Job: the moving member of a check valve that keeps 7 bar in a clamping cylinder.

It closes a sharp-edged 5.5 mm port in a brass seat. Call that edge z = 0. Round the port is a cup, 11 mm wide at the floor. A cap lies from z = 7 to z = 12 and has a 4 mm guide hole in its middle. Between poppet and cap works a light spring, 5.7 mm inside and 6.5 outside, 4.5 mm long when the valve is shut. The valve opens 1.5 mm and needs a positive stop. A 2.5 mm pin pushes it open from the port side with up to 55 N.

The valve lies parallel to a spindle's axis but 5.5 mm off it, and turns at 4,000 rpm. It must open at 0.2 bar, about 0.5 N. Oiled air; 40 pieces a year.

With half a newton to open it, the poppet has to be light: rotation presses it sideways in its guide. In acetal it weighs about 0.36 g, so the side force is 0.00036 x 419² x 0.0055 = 0.35 N. Acetal also seals on the brass edge without a rubber insert.

A 90 degree cone meets the edge at 5.5 mm. Its tip is cut flat, 3.5 mm across, for the pin to push on. The head is 8 mm in diameter and leaves a broad ring for the air in the cup; its back at z = 2.5 carries the spring.

A 5.4 mm stem centres the spring and ends at z = 5.5, so it meets the cap after 1.5 mm. From there a 3.9 mm guide runs to z = 10.5. It stays in the hole when shut and ends flush with the cap when open. The poppet is turned from rod, and the cone is cut while the collet holds the guide.

The part in FreeCAD (millimetres):

```python
"""Valve poppet. z = 0 where its cone of 90 degrees seats; its shoulder ends the lift on the cap."""

import FreeCAD as App
import Part
from FreeCAD import Vector

EDGE = 0.5  # broken edge
VALVE_SEAT_Z = -4.5
VALVE_SEAT_L = 8.5
VALVE_SEAT_T = 1.5
VALVE_PORT_D = 5.5
VALVE_LIFT = 1.5
POPPET_D, POPPET_TIP, POPPET_HEAD_L, POPPET_STOP_D, POPPET_GUIDE_D, POPPET_L, VALVE_PLAY = 8, 1, 2.5, 5.4, 4, 10.5, 0.1
POPPET_Z, VALVE_CAP_Z = VALVE_SEAT_Z + VALVE_SEAT_T, VALVE_SEAT_Z + VALVE_SEAT_L


def half_section(*corners):
    """Half the section of a turned piece. A corner is (diameter, z)."""
    points = [Vector(d / 2, 0, z) for d, z in corners]
    return Part.Face(Part.makePolygon(points + points[:1]))


guide, stop = POPPET_GUIDE_D - VALVE_PLAY, VALVE_CAP_Z - POPPET_Z - VALVE_LIFT
poppet = half_section(
    (0, -POPPET_TIP), (VALVE_PORT_D - 2 * POPPET_TIP, -POPPET_TIP), (POPPET_D, (POPPET_D - VALVE_PORT_D) / 2), (POPPET_D, POPPET_HEAD_L),
    (POPPET_STOP_D, POPPET_HEAD_L), (POPPET_STOP_D, stop), (guide, stop), (guide, POPPET_L - EDGE), (guide - 2 * EDGE, POPPET_L),
    (0, POPPET_L)).revolve(Vector(0, 0, 0), Vector(0, 0, 1), 360)

result = poppet
Part.show(result)
```
